We need the main member of each side of a free-standing toilet frame: a level handrail and two vertical legs in one plane. The datum is the middle of the rail's axis.

- Leg axes: 230 mm to front and rear.
- Each leg slides in a sleeve of 25.6 mm bore. A bought 8 mm spring button needs an 8.3 mm hole 577 mm below the datum, facing the other leg.
- Fully extended, the sleeve's mouth is 26 mm above the button, and at least 45 mm of leg must stay inside. Fully closed, there is 60 mm of room below the button.
- A 22 mm tie joins the legs permanently, 348 mm down. Two 25 mm sockets join the front leg, 290 and 390 mm down.
- A handrest is held by 3.9 mm screws from below, at 0 and 132 mm forward; their heads are 7.5 mm across.

Worst load: 1,110 N down at the datum, where the closed frame gives 82 Nm. Damp bathroom. 80,000 a year.

One bent tube avoids welded corners where the hands push. I take 25 × 1.2 mm S235: it welds to the tie and sockets, and leaves 0.6 mm of play in the sleeve before coating.

The bends have a 55 mm centre-line radius, 2.2 diameters, which a mandrel bender makes cleanly. The 8.3 mm button holes are pierced in the straight tube, because after bending they face each other and are hard to reach. Each leg ends 25 mm below its button, so 26 + 25 = 51 mm stays in the sleeve. The bare ends have a 0.5 mm outer chamfer.

The 4.2 mm screw holes go through both walls of the rail. Flats 0.4 mm deep on the underside seat the screw heads squarely. The middle hole leaves a section of about 400 mm³, so the worst load gives 82,000 / 400 = 205 MPa against a yield of 235. The hole's edge sees about double: to be tested. The tube is phosphated and powder coated after welding.

The model, in CadQuery:

```python
"""Hoop."""

import cadquery as cq

DEPTH = 460
RAIL_Z = 776
HOOP_D = 25
WALL = 1.2  # of all tubes
BEND_R = 55
END_CHAMFER = 0.5  # on the uprights' bare ends
BUTTON_Z = 199
BUTTON_HOLE_D, BUTTON_INSET = 8.3, 25  # this hole and the sleeve's suit a stock 8 mm tube snap button
HOOP_H = RAIL_Z - BUTTON_Z + BUTTON_INSET
SCREW_Y = (0, 132)
SCREW_HOLE_D = 4.2
FLAT_L, FLAT_H, FLAT_R = 10, 0.4, 25
SCREW_SEAT = FLAT_H - HOOP_D / 2


def hoop_bar(wall=0):
    """The bent tube, about the middle of its top rail; solid if it has no wall."""
    path = (
        cq.Workplane("YZ")
        .moveTo(-DEPTH / 2, -HOOP_H)
        .lineTo(-DEPTH / 2, -BEND_R)
        .tangentArcPoint((BEND_R, BEND_R))
        .lineTo(DEPTH / 2 - BEND_R, 0)
        .tangentArcPoint((BEND_R, -BEND_R))
        .lineTo(DEPTH / 2, -HOOP_H)
    )
    profile = cq.Workplane("XY", origin=(0, -DEPTH / 2, -HOOP_H)).circle(HOOP_D / 2)
    if wall:
        profile = profile.circle(HOOP_D / 2 - wall)
    return profile.sweep(path)


button_holes = (
    cq.Workplane("XZ", origin=(0, 0, BUTTON_INSET - HOOP_H))
    .circle(BUTTON_HOLE_D / 2)
    .extrude(DEPTH / 2, both=True)
)
flats = (
    cq.Workplane("YZ")
    .pushPoints([(y, SCREW_SEAT - FLAT_R) for y in SCREW_Y])
    .slot2D(FLAT_L + 2 * FLAT_R, 2 * FLAT_R)
    .extrude(HOOP_D, both=True)
)
screw_holes = (
    cq.Workplane("XY")
    .pushPoints([(0, y) for y in SCREW_Y])
    .circle(SCREW_HOLE_D / 2)
    .extrude(HOOP_D, both=True)
)

hoop = (
    hoop_bar(WALL)
    .faces("<Z")
    .edges(cq.selectors.RadiusNthSelector(-1))
    .chamfer(END_CHAMFER)
    .cut(button_holes)
    .cut(flats)
    .cut(screw_holes)
)

result = hoop
```
